The needle that brings solder wire to a hot tip must be set by hand in height, reach and angle, then stay put. It hangs on a small linkage: a fixed round rod, a flat link 3 mm thick with holes for M3 screws, and the needle's round holder. Rod and holder are both 5 mm in diameter.

Design the joint piece, used twice: once between rod and link, once between link and needle holder. It has to let the round bar slide and turn in it, let the link pivot, and lock each of the two separately with an ordinary hex key. The feeder can push the wire with about 10 N at most. The tip, at 380 °C, is some 45 mm away, with flux fume and stray solder. 600 pieces a year.

Two separate locks on one small body suggest a pin with a screw in each end. One screw presses on the round bar, and the other clamps the link to the end face.

The body is turned from 303 stainless, 9 mm in diameter and 18 mm long. Stainless stands the heat and flux, and stray solder hardly sticks to it. A 5.1 mm cross hole at mid-length lets the 5 mm bar slide and turn. One M3 thread runs through the whole axis, so both screws share a single tapping. It leaves 6.4 mm of thread on each side of the bar, enough for a screw that reaches 5 mm in through the link.

An M3 screw tightened to 0.5 N m presses with about 830 N. At a friction of 0.15 on two sides the bar holds 250 N, against the wire's 10 N. Both ends are chamfered 0.5 mm.

The part in FreeCAD (millimetres):

```python
"""Swivel."""

import FreeCAD as App
import Part
from FreeCAD import Vector

UP = Vector(0, 0, 1)
RIGHT = Vector(1, 0, 0)
LEAD_IN = 0.5
ROD_D = 5
SWIVEL_D = 9
SWIVEL_L = 18


def drill(shape, way, points, d, depth):
    """Holes into the face that looks toward way."""
    for point in points:
        shape = shape.cut(Part.makeCylinder(d / 2, depth, point, -way))
    return shape


swivel = Part.makeCylinder(SWIVEL_D / 2, SWIVEL_L, Vector(0, 0, -SWIVEL_L / 2))
swivel = swivel.makeChamfer(LEAD_IN, [e for e in swivel.Edges if isinstance(e.Curve, Part.Circle)])
swivel = drill(swivel, UP, [Vector(0, 0, SWIVEL_L / 2)], 3, SWIVEL_L)
# The cross hole starts and ends clear of the round side
swivel = drill(swivel, RIGHT, [Vector(SWIVEL_D, 0, 0)], ROD_D + 0.1, 2 * SWIVEL_D)

result = swivel.removeSplitter()
Part.show(result)
```
